- Closes the motor of a robot joint, holds its rear bearing and backs up its brake pin.
- Datum: the rim of the housing's motor sleeve, z = 0, with +z away from the motor. Angles run from the side port.
- Sleeve bore 60.05 mm. Three M3 threads in the housing on a 37.5 mm radius, at 60°, 180° and 300°, take standoffs that clamp this part.
- Bearing 15 × 24 × 5, rear face at z = 1.5. Gear thrust acts both ways; an M26 × 0.5 ring, 1.5 thick, may clamp it from the motor's side.
- A brake collar, 20.4 across, turns at z = 2 and beyond, and a brake star, 33.8 across, from z = 3.
- Brake pin, nose 3 mm, on a 19 mm radius at 120°; about 64 N sideways.
- A 3 mm dowel on the same radius at 180° aligns the plate above.
- Windings reach z = −2.5, round a 45.6 mm hole. Inside it the rotor turns, up to z = −6.5, and its shaft, whose face rises to z = −6.2; from there a shoulder 16.8 mm across runs on to the bearing at z = −3.5.
- Wires from the port pass between −32° and 32°.

The bearing must run true to the motor's bore, so seat and pilot are turned in one piece of 6061 bar. The 60 mm pilot drops 1.5 mm into the sleeve and stays 1 mm clear of the windings.

The disc is 82 mm across and 2.5 thick. A hub carries the bearing: a 1 mm floor with a 21 mm hole stops it at the rear and lets the brake collar through. The M26 thread at the hub's mouth takes the lock ring, so thrust is held both ways without glue and the bearing can be changed.

The brake pin's nose runs in a 3.3 mm hole. It is normally free, and meets the wall only when a blow bends the pin. With the pilot behind it, the metal there is 4 mm thick. That hole, the dowel's press fit of 2.98 mm and the post holes are made from one jig, because they align brake and plate. A milled arc 12 mm wide opens the edge for the wires.

The model, in CadQuery:

```python
"""End shield large."""

import math
import cadquery as cq

LEAD_IN = 0.4
DOWEL_GRIP = 0.02  # a pressed dowel's hole is reamed so much smaller
POST_ANGLES = (60, 180, 300)  # cap screws and the standoffs under them, from the port
BULKHEAD = 3
BEARING_D = 24
BEARING_W = 5
BEARING_SEAT_R = (BEARING_D + 0.02) / 2
LOCK_THREAD = 26
LOCK_T = 1.5
LOCK_RUN_OUT = 1.1
SHIELD_T, SHIELD_PILOT, SHIELD_FLOOR, SHIELD_HUB_R, SHIELD_WAY = 2.5, 1.5, 1, 14.3, 32
PIN_R = 19
PIN_GUIDE_D = 3.3
BRAKE_ANGLE = 120
CLOCK_PIN = (3, 18)
CLOCK_ANGLE = 180
SHIELD_POST_HOLE = 3.2


class Large:
    """One size of joint. The origin is where the port's axis meets the joint's; +z is toward the cap, +x toward the port."""

    out = 58  # to the housing's output end
    post_r = 37.5
    web = 4  # from the output end to the ring gear
    gear = (17, 80, 60, 43.2, 26.5, 6.5)  # frame size, outside, ring gear and pitch diameters, length, tooth width
    motor = (60, 12, 4.5, 43, 33, 18, 20)  # outside diameter, stack, end winding, stator bore, rotor bore, slots, poles

    stator_r = motor[0] / 2
    shield_r = post_r + 3.5
    z_ring = -out + web
    z_seat = z_ring + gear[4]
    z_floor = z_seat + BULKHEAD
    z_stack = z_floor + 1 + motor[2]
    z_sleeve = z_stack + motor[1] + motor[2] + 1 + SHIELD_PILOT
    z_shield = z_sleeve + SHIELD_T
    z_collar = z_shield - SHIELD_FLOOR
    z_lock = z_collar - BEARING_W - LOCK_T


def polar(r, angle):
    return r * math.cos(math.radians(angle)), r * math.sin(math.radians(angle))


def posts(j):
    return [polar(j.post_r, a) for a in POST_ANGLES]


def shield_outside(j):
    pilot, r = j.z_sleeve - SHIELD_PILOT, j.stator_r
    return [(SHIELD_HUB_R, j.z_lock), (SHIELD_HUB_R, pilot), (r - 0.3, pilot), (r, pilot + 0.3), (r, j.z_sleeve), (j.shield_r, j.z_sleeve), (j.shield_r, j.z_shield)]


def shield_inside(j, thread_r=LOCK_THREAD / 2):
    """Shoulder and seat of the rear bearing, and the thread for its lock ring."""
    mouth, r = j.z_lock + LOCK_T + LOCK_RUN_OUT, BEARING_SEAT_R
    return [(r - 1.5, j.z_shield), (r - 1.5, j.z_collar), (r, j.z_collar), (r, mouth + LEAD_IN), (r + LEAD_IN, mouth), (thread_r, mouth), (thread_r, j.z_lock)]


BRAKE_POINT, CLOCK_POINT = polar(PIN_R, BRAKE_ANGLE), polar(PIN_R, CLOCK_ANGLE)

j = Large

# way for the wires, between the port and the board
way_in, way_out = j.stator_r + 1, j.stator_r + 13
way = (
    cq.Workplane("XY", origin=(0, 0, j.z_sleeve))
    .moveTo(*polar(way_in, -SHIELD_WAY))
    .threePointArc((way_in, 0), polar(way_in, SHIELD_WAY))
    .tangentArcPoint(polar(way_out, SHIELD_WAY), relative=False)
    .threePointArc((way_out, 0), polar(way_out, -SHIELD_WAY))
    .tangentArcPoint(polar(way_in, -SHIELD_WAY), relative=False)
    .close()
    .extrude(SHIELD_T)
)

# holes for the posts, the brake pin's nose and the dowel, all from one jig
shield = (
    cq.Workplane("XZ")
    .polyline(shield_outside(j) + shield_inside(j))
    .close()
    .revolve(360, (0, 0, 0), (0, 1, 0))
    .cut(way)
    .faces(">Z")
    .workplane(origin=(0, 0, j.z_shield))
    .pushPoints(posts(j))
    .hole(SHIELD_POST_HOLE)
    .pushPoints([BRAKE_POINT])
    .hole(PIN_GUIDE_D)
    .pushPoints([CLOCK_POINT])
    .hole(CLOCK_PIN[0] - DOWEL_GRIP)
)

result = shield
```
